Technicians pull a 0.8 kg server power supply out of its bay by this part, which sits in front of the cooling fan. Datum: the fan's axis at the front panel; millimetres.
- Two steel ears, 0.8 thick, stand 8.6 forward from the panel. They are 8.6 high, centred on the axis, with outer faces 43 apart.
- An M3 countersunk screw enters each ear from outside, 4.8 ahead of the panel; screws must bear repeated removal.
- Worst pull 150 N, straight forward at the middle.
- Room for two fingers: at least 28 wide and 20 deep.
- At most 36 ahead of the panel, and no wider than the ears.
- The fan's 40 square outlet must stay as open as possible. Exhaust air about 50 °C; flame class V0.
- 100,000 a year.

To leave the outlet open, the grip is a flat bow in the plane of the fan's axis, only 5 thick. It is 43 wide and 32 long; arms of 5.6, feet of 6.2 and a bar of 9 leave the fingers an opening of 30.6 × 23.

Glass-filled nylon, PA6-GF30 V0, is stiff and moulds the whole shape at once. If the corners were fully stiff, the arm would see 150 × 37.4 / 8 = 700 N·mm, about 30 MPa, plus 4 MPa of tension: roughly a third of the material's strength. Pockets 1.6 deep from both faces keep the walls even and leave ribs; the outer sides have 1° of draft from the middle plane. The pockets' walls have 1° as well, and widen toward the open face by 0.03 a side; straight walls would have no draft, and would drag on the steel as the mould opens.

The feet grow to 11.4 high to take the ears in seats 0.8 deep and 8.8 high. An ear in its seat can't turn about its single screw. Cross holes take brass inserts, because threads cut in plastic would wear with repeated use.

The part in CadQuery (millimetres):

```python
"""Handle. About the fan's axis, at the panel."""

import cadquery as cq

SHEET = 0.8
PLAY = 0.1
HANDLE_W, HANDLE_L, HANDLE_T, ARM_W, BAR_W = 43, 32, 5, 5.6, 9
FOOT_W, FOOT_L, FOOT_H, EAR_L, EAR_H, EAR_SCREW_Y = 6.2, 10.6, 11.4, 8.6, 8.6, -4.8
SLOT_PLAY = 0.2


def insert_hole():
    """Through the handle's right foot: room for the screw's cone, the insert and the screw's tip."""
    return (
        cq.Workplane("YZ", origin=(HANDLE_W / 2 - SHEET, EAR_SCREW_Y, 0))
        .circle(2).extrude(-4.7)
        .circle(1.6).extrude(-FOOT_W)
    )


out, inner, bar = HANDLE_W / 2, HANDLE_W / 2 - ARM_W, BAR_W - HANDLE_L
rim, deep = 1.3, 1.6

foot = (
    cq.Workplane("XY")
    .moveTo(out - FOOT_W / 2, -(FOOT_L + SLOT_PLAY) / 2)
    .rect(FOOT_W, FOOT_L - SLOT_PLAY)
    .extrude(FOOT_H / 2, taper=1)
)
foot = foot.cut(
    cq.Workplane("XZ")
    .polyline([(out - FOOT_W, 3.2), (out - 2.6, FOOT_H / 2), (out - FOOT_W, FOOT_H / 2)])
    .close()
    .extrude(FOOT_L)
)

right = [(out - 2.8, -HANDLE_L), (out, 2.8 - HANDLE_L), (out, -SLOT_PLAY), (inner, -SLOT_PLAY),
         (inner, bar + 2), (inner - 2, bar)]
left = [(-x, y) for x, y in reversed(right)]
handle = (
    cq.Workplane("XY")
    .polyline(right + left).close()
    .extrude(HANDLE_T / 2, taper=1)
    .union(foot)
    .union(foot.mirror("YZ"))
)

# pockets between the ribs, with draft: widest at the open face
pockets = (
    cq.Workplane("XY", origin=(0, 0, HANDLE_T / 2))
    .polyline([(inner + rim, -FOOT_L - rim), (out - rim, -FOOT_L - rim),
               (out - rim, bar - 3.6), (inner + rim, bar + 0.6)])
    .close()
    .polyline([(9, bar - rim), (inner + 1, bar - rim), (out - 1.7, 3 - HANDLE_L),
               (out - 3.4, rim - HANDLE_L), (9, rim - HANDLE_L)])
    .close()
    .pushPoints([(4.2, bar - BAR_W / 2 + dy) for dy in (-2.5, 0, 2.5)])
    .rect(7.2, 1.4)
    .extrude(-deep, taper=1)
)
handle = handle.cut(pockets).cut(pockets.mirror("YZ"))
handle = handle.mirror("XY", union=True)

# the ears lie in seats, so that the handle can't turn
ear_seat = (
    cq.Workplane("XY")
    .box(2 * SHEET, EAR_L + PLAY + 2, EAR_H + 2 * PLAY)
    .edges("|X").fillet(1)
    .translate((out, (2 - EAR_L - PLAY) / 2, 0))
)
handle = handle.cut(ear_seat).cut(ear_seat.mirror("YZ"))
handle = handle.cut(insert_hole()).cut(insert_hole().mirror("YZ"))

result = handle
```
